In a robot's wrist two of these gears, facing each other, drive a larger gear between them. Lengths count along the gear's axis from the point where the axes cross.

1. Mate: straight bevel gear, 36 teeth, module 1.5, 20°, axes at 90°. Ratio 1.5:1, this gear being the faster.
2. It turns on a fixed 5 mm shaft, on a ball bearing 5 x 16 x 5 whose inner ring stands against a washer at 13.5 mm.
3. A belt pulley turns with it. The pulley's hub, 20 mm in diameter, runs from 24.7 to 31.7 mm, where a wider flange starts. At its far end the pulley has its own bearing on the shaft.
4. An M3 set screw stands out of that hub at 28.2 mm, to radius 13 mm.
5. Torque from the pulley: up to 1.08 N m, either way, at up to 25 rpm.
6. Needed: 60 a year, for indoor use.

The ratio gives 24 teeth and a pitch diameter of 36 mm. With a 9 mm face the mean pitch radius is 15.5 mm, so the teeth carry 1.08 / 0.0155 = 70 N. That is about 17 MPa at their roots at stall, which solid PLA can take.

The gear is printed with its back on the bed and its teeth up. The layers lie across the axis, so the teeth bend within layers and don't peel apart.

At the front a 21 mm hub holds the bearing in a seat from 13.5 to 18.5 mm, with a lip behind its outer ring. At the back a 19.94 mm socket is pressed over the pulley's hub up to the flange, so gear and pulley run on two bearings. A 14 mm bore joins the two and clears the shaft.

The press fit doesn't have to carry the torque alone. A 3.1 mm slot, open at the back, takes the set screw's end as a key.

The model, in CadQuery:

```python
"""Side bevel."""

import math
import cadquery as cq

RUN_FIT = 0.3
PRESS_FIT = 0.06
LEAD_IN = 0.4
BACKLASH = 0.3
PIN_HOLE = 3.1  # width of the slot for the screw that serves as a key
SMALL_OD, SMALL_W, SMALL_LIP = 16, 5, 14  # 625ZZ
FLANGED_OD = 10
WASHER_T = 1
PULLEY_HUB = 7
WRIST_HUB_D = 20
MODULE = 1.5
SIDE_TEETH, PLATE_TEETH, BEVEL_FACE = 24, 36, 9
SLOT_W = 26
WRIST_PULLEY_Y = 24.7
CARRIER_W = SLOT_W - 1
BEVEL_HUB_R = 10.5
SIDE_BEARING_Y = CARRIER_W / 2 + WASHER_T


def polar(r, angle):
    return (r * math.cos(math.radians(angle)), r * math.sin(math.radians(angle)))


SIDES = (-1, 1)  # the two flanks of a tooth gap


def turned(profile):
    """Revolves the corners (r, z) about the Z axis."""
    return cq.Workplane("XZ").polyline(profile).close().revolve(360, (0, 0, 0), (0, 1, 0))


def flank(module, teeth, inner, outer, thicker):
    """Radius and half angle of a tooth at its foot, at the start, the middle and the end of its involute."""
    pitch, pressure = module * teeth / 2, math.radians(20)
    base = pitch * math.cos(pressure)

    def involute(a):
        return math.tan(a) - a

    def half(r):
        return math.degrees(
            (module * math.pi / 2 + thicker) / (2 * pitch)
            + involute(pressure)
            - involute(math.acos(min(base / r, 1)))
        )

    start = max(inner, base)
    return [(r, half(r)) for r in (inner, start, (start + outer) / 2, outer)]


def bevel_point(teeth, mate, height, share=1.0):
    """(r, z) from the apex of a point so high over the pitch cone at the outer end of the teeth, or at a share of that distance."""
    cone = math.atan2(teeth, mate)
    return (
        share * (MODULE * teeth / 2 + height * math.cos(cone)),
        share * (MODULE * mate / 2 - height * math.sin(cone)),
    )


BEVEL_TOE = 1 - BEVEL_FACE / (MODULE * math.hypot(SIDE_TEETH, PLATE_TEETH) / 2)


def bevel_gaps(teeth, mate):
    """The gaps of a straight bevel gear whose apex is the origin; one gap lies on +X."""
    cone = math.atan2(teeth, mate)
    virtual = teeth * math.hypot(teeth, mate) / mate
    pitch = MODULE * virtual / 2
    curve = flank(MODULE, virtual, pitch - 1.25 * MODULE, pitch + 1.2 * MODULE, -BACKLASH / 2)
    sections = []
    for share in (0.65, 1.3):
        a, b = (
            [
                (share * (x - pitch), share * y)
                for x, y in (polar(r, side * (180 / virtual - angle)) for r, angle in curve)
            ]
            for side in SIDES
        )
        r, z = bevel_point(teeth, mate, 0, share)
        back_cone = cq.Plane(
            origin=(r, 0, z),
            xDir=(math.cos(cone), 0, -math.sin(cone)),
            normal=(math.sin(cone), 0, math.cos(cone)),
        )
        sections.append(
            cq.Workplane(back_cone)
            .moveTo(*a[1])
            .threePointArc(a[2], a[3])
            .lineTo(*b[3])
            .threePointArc(b[2], b[1])
            .lineTo(*b[0])
            .lineTo(*a[0])
            .close()
            .val()
        )
    gap = cq.Solid.makeLoft(sections, True)
    return cq.Workplane("XY").polarArray(0, 0, 360, teeth).eachpoint(lambda loc: gap.moved(loc))


tip, toe, root = (
    bevel_point(SIDE_TEETH, PLATE_TEETH, h * MODULE, share)
    for h, share in ((1, 1), (1, BEVEL_TOE), (-1.4, BEVEL_TOE))
)
back, socket = WRIST_PULLEY_Y + PULLEY_HUB, (WRIST_HUB_D - PRESS_FIT) / 2
seat = (SMALL_OD - PRESS_FIT) / 2

blank = turned([
    (0, SIDE_BEARING_Y),
    (BEVEL_HUB_R, SIDE_BEARING_Y),
    (BEVEL_HUB_R, root[1]),
    root,
    toe,
    tip,
    (tip[0] - 3 * MODULE, back),
    (0, back),
])

# bearing seat, the lip that bears on the outer ring, and the socket of the pulley's hub
bore = turned([
    (0, SIDE_BEARING_Y),
    (seat + LEAD_IN, SIDE_BEARING_Y),
    (seat, SIDE_BEARING_Y + LEAD_IN),
    (seat, SIDE_BEARING_Y + SMALL_W),
    (SMALL_LIP / 2, SIDE_BEARING_Y + SMALL_W),
    (SMALL_LIP / 2, WRIST_PULLEY_Y - 3),
    (socket, WRIST_PULLEY_Y),
    (socket, back - LEAD_IN),
    (socket + LEAD_IN, back),
    (0, back),
])

# the pulley's screw is its key
key_slot = cq.Workplane("XY", origin=(0, 0, WRIST_PULLEY_Y + 1.5)).box(
    FLANGED_OD / 2 + 8 + RUN_FIT, PIN_HOLE, PULLEY_HUB - 1.5, centered=(False, True, False)
)

result = blank.cut(bevel_gaps(SIDE_TEETH, PLATE_TEETH)).cut(bore).cut(key_slot)
```
